In each hip and knee drive of a walking exoskeleton, this pinion takes up to 24 N m from a gearhead and turns it through a right angle into a 44-tooth bevel wheel, at 4.4 to 1. Measured along its axis from the point where the two axes cross, a ball bearing of 8 x 22 x 7 mm sits from 34 to 41 mm, another of 20 x 37 x 9 mm from 62.5 to 71.5, and the gearhead's 14 mm hollow shaft, grooved for a 5 x 5 x 20 mm key, from 76 to 98; the wheel's teeth lie 46 to 62 mm from the same point along the cone. The teeth are module 2.75 at 22.5 degrees, with an addendum of 0.85 module, a shift of +0.25 on the pinion and 0.1 mm taken off for backlash. They run in grease, both inner rings are pressed on, and 400 pinions are needed a year.

A 44-tooth wheel at 4.4 to 1 leaves ten teeth. At their mean radius of 12 mm, 24 N m means 2.0 kN on the flanks, so I choose 16MnCr5 with case-hardened teeth.

Teeth and shaft are one turned piece, carried by a bearing at each end of the teeth. The journals are ground to 8.009 and 20.012 mm for a press fit. Their shoulders, 11 and 24 mm across, touch only the inner rings.

Each tooth gap is milled with a ball tool, which leaves a round root. The teeth are 16 mm wide, like the wheel's.

The tail fills the gearhead's 14 mm bore and ends at 97.5 mm. Its keyway is 3 mm deep, which leaves an 11 mm core: 16 x 24,000 / (3.14 x 11³) = 92 MPa in torsion, low for this steel.

CAD program (CadQuery, mm):

```python
"""Bevel pinion."""

import math
import cadquery as cq

MODULE = 2.75
PINION_TEETH = 10
WHEEL_TEETH = 44
PRESSURE_ANGLE = 22.5
ADDENDUM = 0.85  # stub teeth, in modules
SHIFT = 0.25
BACKLASH = 0.1  # off each gear
FACE_WIDTH = 16
CONE = MODULE * math.hypot(PINION_TEETH, WHEEL_TEETH) / 2
NOSE_BEARING = (8, 22, 7)
NOSE_AT = 34
NECK_BEARING, NECK_AT = (20, 37, 9), 62.5  # 6904
NOSE_JOURNAL = NOSE_BEARING[0] + 0.009
NECK_JOURNAL = NECK_BEARING[0] + 0.012
PINION_TAIL = (14, 97.5)  # diameter, end
KEY = (5, 20)
KEY_AT = 85.5
KEY_DEPTH = 3


def round_body(profile):
    """A solid of revolution about z from (radius, z) corners."""
    return cq.Workplane("XZ").polyline(profile).close().revolve(360, (0, 0, 0), (0, 1, 0))


def cone_angle(teeth):
    return math.asin(MODULE * teeth / 2 / CONE)


def on_cone(teeth, distance, height):
    """(radius, distance along the axis) of a point that stands height over the pitch cone at the teeth's large end."""
    sin, cos = math.sin(cone_angle(teeth)), math.cos(cone_angle(teeth))
    return (distance * (sin + height / CONE * cos), distance * (cos - height / CONE * sin))


def gap_edges(teeth, shift):
    """Flank, round root and flank of the tooth gap on +y, on the back cone: involutes of the equivalent spur gear."""
    alpha, pitch = math.radians(PRESSURE_ANGLE), CONE * math.tan(cone_angle(teeth))
    base = pitch * math.cos(alpha)
    low, high = max(base, pitch - (ADDENDUM - shift) * MODULE), pitch + (ADDENDUM + shift + 0.1) * MODULE
    half = (MODULE * (math.pi / 2 - 2 * shift * math.tan(alpha)) + BACKLASH) / (2 * pitch) - math.tan(alpha) + alpha
    flank = []
    for k in range(7):
        r = low + (high - low) * k / 6
        roll = math.acos(base / r)
        angle = half + math.tan(roll) - roll
        flank.append(cq.Vector(r * math.sin(angle), *on_cone(teeth, CONE, r * math.cos(angle) - pitch)))
    right = cq.Edge.makeSpline(flank)
    left = cq.Edge.makeSpline([cq.Vector(-p.x, p.y, p.z) for p in flank[::-1]])
    root = cq.Edge.makeTangentArc(left.endPoint(), left.tangentAt(1), right.startPoint())
    return [left, root, right]


def cut_teeth(body, teeth, shift, start_angle):
    edges = gap_edges(teeth, shift)
    crest = cq.Vector(0, *on_cone(teeth, CONE, 2 * MODULE))
    gap = cq.Wire.assembleEdges([
        *edges,
        cq.Edge.makeLine(edges[2].endPoint(), crest),
        cq.Edge.makeLine(crest, edges[0].startPoint()),
    ])
    tool = cq.Solid.makeLoft([gap.scale(f) for f in (0.66, 1.04)], True)
    tools = [
        tool.rotate(cq.Vector(0, 0, 0), cq.Vector(0, 0, 1), start_angle + 360 * k / teeth)
        for k in range(teeth)
    ]
    return body.cut(cq.Workplane("XY").newObject(tools), clean=False)


def pinion_profile():
    (r0, z0), (r1, z1) = (on_cone(PINION_TEETH, d, (ADDENDUM + SHIFT) * MODULE) for d in (CONE - FACE_WIDTH, CONE))
    nose, neck, shank, end = NOSE_JOURNAL / 2, NECK_JOURNAL / 2, PINION_TAIL[0] / 2 - 0.01, PINION_TAIL[1]
    collar = NOSE_AT + NOSE_BEARING[2]
    return [(0, NOSE_AT), (nose - 0.5, NOSE_AT), (nose, NOSE_AT + 0.5), (nose, collar), (5.5, collar), (5.5, z0), (r0, z0), (r1, z1), (r1, 61), (12, 61),
            (12, NECK_AT), (neck, NECK_AT), (neck, 71.5), (neck - 0.5, 72), (shank + 0.8, 72), (shank, 72.8), (shank, end - 0.8), (shank - 0.8, end), (0, end)]


keyway = (
    cq.Workplane("XZ", origin=(0, PINION_TAIL[0] / 2, KEY_AT))
    .slot2D(KEY[1], KEY[0], 90)
    .extrude(KEY_DEPTH)
)
pinion = round_body(pinion_profile()).cut(keyway)
pinion = cut_teeth(pinion, PINION_TEETH, SHIFT, 180 / PINION_TEETH)

result = pinion
```
